We need the front frame for a temperature controller, 96 mm square outside, in a 92 mm square cut-out of a 1.2 mm steel panel.

Datum: the cut-out's centre on the panel's front face, x right, y up. A label 88 mm square and 0.5 mm thick is stuck on the front, flush. The display's face, 61.4 × 40.4 mm, shows at (0, 11.5). Four keys of 12.5 × 11 mm come through at y −31.5, x −30.5, 0, 15.25 and 30.5. The circuit board sits 4 mm behind the datum on 2.2 mm screws at x ±30, y −17 and 38. A rear cover clamps the panel with 2.9 mm screws at x ±41, y ±16, seated 9 mm behind the datum.

Finger pressure only, indoors, but mains wiring is near, so it must resist flame. 800 a year.

Display window, key holes, screw posts and centring all belong in one piece, so I mould it in flame-rated ABS. Every feature faces along one axis, and the tool opens without slides.

The frame is 5 mm high with walls of about 2 mm. A well 0.5 mm deep takes the label flush. The display window is 62 × 41 mm, 0.3 mm clear all round, and the key holes give the same play.

Four bosses, 4.5 mm across, hold the board, and four posts of 5.5 mm reach back through the cut-out for the cover's screws. They have draft and rounded roots. The posts end 8.7 mm behind the datum, 0.3 mm short of the cover's seat, so the screws pull the cover tight against the panel. Posts of the full 9 mm would leave the screws nothing to draw up: with one just 0.1 mm too long, the frame would sit loose on the panel.

Eight thin fingers, two on each side, reach 3 mm into the cut-out with 0.2 mm of play. They centre the frame, so the posts need not touch the steel. The fingers are 1 mm thick, half the wall, which keeps sink marks off the front.

CAD program (build123d, mm):

```python
"""Controller bezel."""

import math
from build123d import *

BEZEL_W = 96
BEZEL_T = 5
BEZEL_R = 1.5
FASCIA_W = 88
FASCIA_R = 1
FILM_T = 0.5
CONTROL_CUT = 92  # IEC 61554 cut-out for a 96 square instrument
LCD_WINDOW = (61, 40)
LCD_RISE = 11.5
KEY_SIZE = (12.5, 11)
KEY_R = 2.5
KEY_PLAY = 0.3
KEYS = [(x, -31.5) for x in (-30.5, 0, 15.25, 30.5)]
MOULD_T = 2
CONTROL_BOARD_Z = -4
CONTROL_BOSSES = [(x, y) for x in (-30, 30) for y in (-17, 38)]
CONTROL_POSTS, CONTROL_POST_END = [(x, y) for x in (-41, 41) for y in (-16, 16)], -8.7  # 0.3 short of the cover's seat, so that its screws clamp the panel
ROOT_R = 0.6
INSIDE_R = 1.2
BEZEL_RIM = 1.9
BEZEL_RIBS = (-24, 24)
FINGER_W = 4
FINGER_L = 3
BOARD_BOSS = (4.5, 1.7)
COVER_POST = (5.5, 2.3)
CUT = Mode.SUBTRACT


def level(on):
    return on if isinstance(on, Plane) else Plane.XY.offset(on)


def oblongs(w, h, r=0, points=((0, 0),), on=0):
    with BuildSketch(level(on)) as sketch:
        with Locations(*points):
            if r:
                RectangleRounded(w, h, r)
            else:
                Rectangle(w, h)
    return sketch.sketch


def outline(points, on=0):
    """A polygon; a third number on a corner is its radius."""
    corners = [p[:2] for p in points]
    clockwise = sum(a[0] * b[1] - b[0] * a[1] for a, b in zip(corners, corners[1:] + corners[:1])) < 0
    with BuildSketch(level(on)) as sketch:
        Polygon(*(corners[::-1] if clockwise else corners), align=None)
        for x, y, radius in (p for p in points if len(p) == 3):
            fillet(sketch.vertices().sort_by_distance((x, y, 0))[0], radius)
    return sketch.sketch


def turned(*points):
    """The half section (r, z) of a round piece."""
    return outline(list(points), Plane.XZ)


def boss(outside, pilot, height):
    """A moulded screw boss that hangs from z = 0, with draft and a round root."""
    r, bore, draft = outside / 2, pilot / 2, height * math.tan(math.radians(0.7))
    with BuildPart() as part:
        revolve(turned((0, ROOT_R), (r + 1, ROOT_R), (r + 1, 0), (r + draft, 0, ROOT_R), (r, -height), (bore, -height), (bore - draft, 0, ROOT_R / 2), (0, 0)), Axis.Z)
    return part.part


def rib(length, t, height):
    """A moulded rib along x that hangs from z = 0, with draft and a round root."""
    half = [(t / 2 + 1, ROOT_R), (t / 2 + 1, 0), (t / 2, 0, ROOT_R), (t / 2 - height * math.tan(math.radians(0.7)), -height)]
    with BuildPart() as part:
        extrude(outline(half + [(-y, *rest) for y, *rest in half[::-1]], Plane.YZ), length / 2, both=True)
    return part.part


BEZEL_INSIDE = BEZEL_T - FILM_T - MOULD_T


def key_outlines(grow, on=0):
    return oblongs(KEY_SIZE[0] + 2 * grow, KEY_SIZE[1] + 2 * grow, KEY_R + grow, KEYS, on)


def bezel_hollow():
    """Follows the rim and the fascia's well at an even wall."""
    with BuildPart() as part:
        extrude(oblongs(BEZEL_W - 2 * BEZEL_RIM, BEZEL_W - 2 * BEZEL_RIM, BEZEL_RIM / 2), BEZEL_T - MOULD_T, taper=1)
        fillet(part.edges().group_by(Axis.Z)[-1], ROOT_R)
        extrude(oblongs(FASCIA_W - 1, FASCIA_W - 1, FASCIA_R, on=BEZEL_INSIDE), FILM_T, taper=-70, mode=CUT)
    return part.part


def fascia_well():
    """Flat under the fascia, and coved round it."""
    with BuildPart() as part:
        extrude(oblongs(FASCIA_W + 2 * INSIDE_R, FASCIA_W + 2 * INSIDE_R, FASCIA_R + INSIDE_R, on=BEZEL_T - FILM_T), MOULD_T)
        fillet(part.edges().group_by(Axis.Z)[0], INSIDE_R)
    return part.part


def bezel_finger():
    """A rib inside the rim that reaches on through the panel's cut-out, and centres the bezel in it."""
    edge, root = CONTROL_CUT / 2 - 0.2, BEZEL_T - MOULD_T
    section = [(edge - FINGER_W - 1, BEZEL_T), (edge - FINGER_W, -FINGER_L), (edge - 0.3, -FINGER_L), (edge, 0), (edge + 1, 0), (edge + 1, BEZEL_T)]
    blade = rib(BEZEL_W, MOULD_T / 2, root + FINGER_L)
    with BuildPart() as part:
        with Locations((0, 0, root)):
            add(blade)
        extrude(outline(section, Plane.XZ), FINGER_W, both=True, mode=Mode.INTERSECT)
    return part.part


finger = bezel_finger()
with BuildPart() as part:
    extrude(oblongs(BEZEL_W, BEZEL_W, BEZEL_R), BEZEL_T, taper=1)
    fillet(part.edges().group_by(Axis.Z)[-1], INSIDE_R)
    add(bezel_hollow(), mode=CUT)
    add(fascia_well(), mode=CUT)
    extrude(oblongs(LCD_WINDOW[0] + 1, LCD_WINDOW[1] + 1, 1, [(0, LCD_RISE)]), BEZEL_T, mode=CUT)
    extrude(key_outlines(KEY_PLAY), BEZEL_T, mode=CUT)
    with PolarLocations(0, 4), Locations(*((0, y) for y in BEZEL_RIBS)):
        add(finger)
    for size, points, end in ((BOARD_BOSS, CONTROL_BOSSES, CONTROL_BOARD_Z), (COVER_POST, CONTROL_POSTS, CONTROL_POST_END)):
        screw_boss = boss(*size, BEZEL_INSIDE - end)
        with Locations(*((x, y, BEZEL_INSIDE) for x, y in points)):
            add(screw_boss)

result = part.part
```
